Job: the plate between a scrubber's lifting links and its squeegee beam. Origin on the head's swivel axis, rearward is +y, in mm.

Below it: the curved beam, 50 wide, on a centre line of radius 630 about (0, −280). Its M8 clamping threads are at (±141.7, 333.9) and its 32 mm suction port at (−54.9, 347.6).

Above it: two 8 mm link lugs at x = ±85 to ±93, y = 279 to 364; a 38 mm hose spigot over the port; an M6 eye at (0, 296), where a rope lifts with about 120 N. The clamping knobs have 20 mm collars.

Cleaners take the beam off by hand. If a beam tip catches on a post while the machine drives forward, the beam must come away rearward at roughly 200 N rather than bend anything. It lives in dirty water. 300 a year.

The beam has to leave rearward, so the two clamping slots open to the rear edge. They are 9 mm wide at the seats, for M8 studs. Pulled straight back, the studs slide about 40 mm, until the knobs' collars leave the plate, and the beam is free; with the knobs loosened, the cleaner draws it off the same way. A snag pulls at one tip, though: the beam turns about the far stud, 283 mm away, and the near stud moves inward as it slides. In straight slots it would jam: their 1 mm of play is used up after 24 mm, and the stud needs 30 mm to leave its slot. So the inner wall of each slot slants inward from the stud's seat, by 3 mm at the rear edge, which makes the mouth 12 mm wide. The near stud moves inward by less than 2 mm on its way out, so it clears the wall. The test must pull at one tip, and both studs must come out. The slip force depends on how tight the knobs are, so the 200 N is still to be tested.

The plate is flat 5 mm stainless 304, laser-cut in one pass with no bends. Stainless suits the dirty water, welds to lugs and spigot, and is passivated afterwards. The rope's 120 N between lugs 178 mm apart gives 5.3 N m, about 13 MPa, so stiffness under the knobs matters more than strength.

The outline is 340 mm wide, which leaves 24 mm outside each slot, and carries the lugs along their whole feet. A 32 mm hole continues the beam's port without a step, and a 6.6 mm hole takes the lifting eye.

CAD program (build123d, mm):

```python
"""Squeegee carrier. The knobs clamp in slots that open to the rear: a tip that snags is meant to pull the beam off at some 200 N."""

from math import acos, atan2, cos, degrees, radians, sin, sqrt, tan
from build123d import *

ADD = Mode.ADD
CUT = Mode.SUBTRACT
PLAN = Plane.XY
SIDES = (1, -1)


def polar(r, angle, centre=(0, 0)):
    return centre[0] + r * cos(radians(angle)), centre[1] + r * sin(radians(angle))


def both(half):
    """A symmetric outline from its half at +u."""
    return [*half, *[(-p[0], *p[1:]) for p in half[::-1]]]


def slot(p, q, width):
    """The corners of a slot with round ends at p and q."""
    a = degrees(atan2(q[1] - p[1], q[0] - p[0]))
    return [(*polar(width / sqrt(2), a + turn, end), width / 2) for turn, end in ((-45, q), (45, q), (135, p), (225, p))]


CLEAR = {3: 3.4, 4: 4.5, 5: 5.5, 6: 6.6, 8: 9, 10: 11}  # ISO 273, medium
STOUT = 5
BEAM_R = 630
BEAM_CENTRE = (0, -280)
BEAM_W = 50
KNOBS = [polar(BEAM_R, 90 + s * 13, BEAM_CENTRE) for s in SIDES]
SLANT = 0.1  # of the slots' inner walls: a stud moves inward as the beam turns about the other one
PORT_AT, PORT_D, EYE_AT = polar(BEAM_R, 95, BEAM_CENTRE), 32, (0, 296)


def rounded(points):
    """For each corner, the start, middle and end of its arc; a sharp corner has no middle."""
    turns = []
    for k, (here, r) in enumerate(points):
        if not r:
            turns.append((here, None, here))
            continue
        a, b = ((points[(k + step) % len(points)][0] - here).normalized() for step in (-1, 1))
        half = acos(a.dot(b)) / 2
        turns.append((here + a * (r / tan(half)), here + (a + b).normalized() * (r / sin(half) - r), here + b * (r / tan(half))))
    return turns


def anticlockwise(points):
    return points if sum(p[0] * q[1] - p[1] * q[0] for p, q in zip(points, [*points[1:], points[0]])) > 0 else points[::-1]


def trace(points, closed=False):
    """Straights and arcs through a list of corners."""
    turns, edges = rounded([(Vector(*p[:2]), p[2] if len(p) > 2 else 0) for p in points]), []
    for k, (start, middle, end) in enumerate(turns):
        if middle is not None:
            edges.append(Edge.make_three_point_arc(start, middle, end))
        ahead = turns[(k + 1) % len(turns)][0]
        if (closed or k < len(turns) - 1) and (ahead - end).length > 1e-5:
            edges.append(Edge.make_line(end, ahead))
    return Wire(edges)


def outline(points):
    """The sketch inside a list of corners."""
    return Face(trace(anticlockwise(points), closed=True))


def pad(plane, sketch, start, end, mode=ADD):
    """Extrudes a sketch, or a list of corners, between two offsets of a plane."""
    sketch = outline(sketch) if isinstance(sketch, list) else sketch
    extrude(plane.offset(start) * sketch, amount=end - start, dir=plane.z_dir, mode=mode)


def bosses(plane, spots, d, start, end, mode=ADD):
    """A pattern of round bosses between two offsets of a plane."""
    with Locations(*[plane.location * Pos(*p, (start + end) / 2) for p in spots]):
        Cylinder(d / 2, abs(end - start), mode=mode)


def holes(plane, spots, d, start, end):
    """A pattern of holes between two offsets of a plane."""
    bosses(plane, spots, d, start, end, CUT)


with BuildPart() as carrier:
    pad(PLAN, both([(90, 275, 10), (170, 312, 10), (170, 352, 10), (100, 378, 30)]), 0, STOUT)
    holes(PLAN, [PORT_AT], PORT_D, 0, STOUT)
    for (x, y), s in zip(KNOBS, SIDES):
        pad(PLAN, slot((x, y), (x, y + BEAM_W), CLEAR[8]), 0, STOUT, CUT)
        wall = x + s * CLEAR[8] / 2  # the inner one
        pad(PLAN, [(x, y), (wall, y), (wall + s * SLANT * BEAM_W, y + BEAM_W), (x, y + BEAM_W)], 0, STOUT, CUT)
    holes(PLAN, [EYE_AT], CLEAR[6], 0, STOUT)

result = carrier.part
```
